- Task: switches a film brake on and off by hand, so that new film can be threaded freely.
- It swings in an upright stem's 6 mm slot, on a Ø6 mm pin. The pin's axis is the datum.
- Under the pin a Ø28 mm hardened washer is pushed upward by the brake spring, at 30.5 N/mm. It is 3 mm thick, and a 5.5 mm wide bridge across its hole runs through the slot and carries the lever. It lies on a sleeve's head, also Ø28 mm and 17 mm tall.
- Brake on: the washer's top lies 33 mm below the pin, and the spring is squeezed by 2 to 14 mm, depending on the setting.
- Brake off: the spring must be free at every setting.
- The two positions lie 90° apart, with a definite stop at each. The brake must not switch itself on or off.
- Hand force: 80 N at most.
- With the brake on, the handle slopes downward. Its reach is at most 250 mm.
- 400 a year.

To free the spring at its tightest setting, the lever must give back more than 14 mm. It has two flats, 33 and 18 mm from the pin, which gives 15 mm. The corner between them stands 35.2 mm out. The spring must be squeezed past it, so the lever cannot pass from one flat to the other by itself. With the spring free the handle may sag until the cam meets the washer, but the brake stays practically off.

That corner is rounded to 7 mm. On a 5 mm thick edge, about 495 N presses there with some 700 MPa. Mild steel would be dented, so the lever is 42CrMo4. The outline holds every function, so it is laser cut, tumbled and blackened. At 5 mm it moves freely in the slot.

Throwing it takes about 7 Nm. The handle's tip is 204 mm from the pin, so a hand some 140 mm out pushes with 50 N. A finger beside one flat and a hook beside the other meet the rim of the washer or of the sleeve's head under it, and stop the swing.

The model, in build123d:

```python
"""Brake lever. Its two flats set the brake on and off; the corner between them keeps either. Finger and hook are its stops."""

from build123d import *

UP = (0, 0, 1)
RIGHT = (0, 1, 0)
SLEEVE_HEAD = 28
LEVER_TIP = (179, -97)
LEVER_DROOP = 33
LEVER_W = 13
LEVER_T = 5
CAM_ON = 33
CAM_OFF = 18


def aim(point, way=UP):
    """A place at the point, whose z runs that way."""
    way = Vector(way).normalized()
    across = Vector(0, 1, 0) if abs(way.X) > 0.9 else Vector(1, 0, 0)
    return Plane(point, x_dir=across - way * across.dot(way), z_dir=way).location


LEVER_HANDLE = Pos(*LEVER_TIP) * Rot(0, 0, -LEVER_DROOP)
UNDER = (Align.CENTER, Align.CENTER, Align.MAX)
CUT = Mode.SUBTRACT


def corners(points):
    """A sketch through (u, v) or (u, v, size): a corner radius, or a chamfer if the size is negative."""
    with BuildSketch(mode=Mode.PRIVATE) as shape:
        flat = [p[:2] for p in points]
        clockwise = sum(a[0] * b[1] - b[0] * a[1] for a, b in zip(flat, flat[1:] + flat[:1])) < 0
        Polygon(*(flat[::-1] if clockwise else flat), align=None)
        for u, v, size in (p for p in points if len(p) > 2):
            (fillet if size > 0 else chamfer)(shape.vertices().sort_by_distance((u, v, 0))[0], abs(size))
    return shape.sketch


def at_y(y):
    """The plane (x, z) at y, facing left."""
    return Plane.XZ.offset(-y)


def holes(places, d, depth):
    """Holes from each place down its z."""
    with Locations(*places):
        Cylinder(d / 2, depth, align=UNDER, mode=CUT)


with BuildPart() as lever:
    stop = SLEEVE_HEAD / 2 + 0.1
    outline = [(-CAM_ON - 3, 30, 3), *[(*tuple((LEVER_HANDLE * Pos(u, s * LEVER_W / 2)).position)[:2], r) for u, s, r in ((-222, 1, 12), (0, 1, 6), (0, -1, 6), (-160, -1, 14))],
               (25, -24, 5), (24, -45, 3), (stop, -45, 2), (stop, -CAM_ON),
               (-CAM_OFF, -CAM_ON, 7), (-CAM_OFF, 22, 3), (4 - CAM_ON, 22, 3), (4 - CAM_ON, stop), (-CAM_ON - 3, stop)]
    extrude(at_y(0) * corners(outline), LEVER_T / 2, both=True)
    holes([aim((0, LEVER_T / 2, 0), RIGHT)], 6.3, LEVER_T)

result = lever.part
```
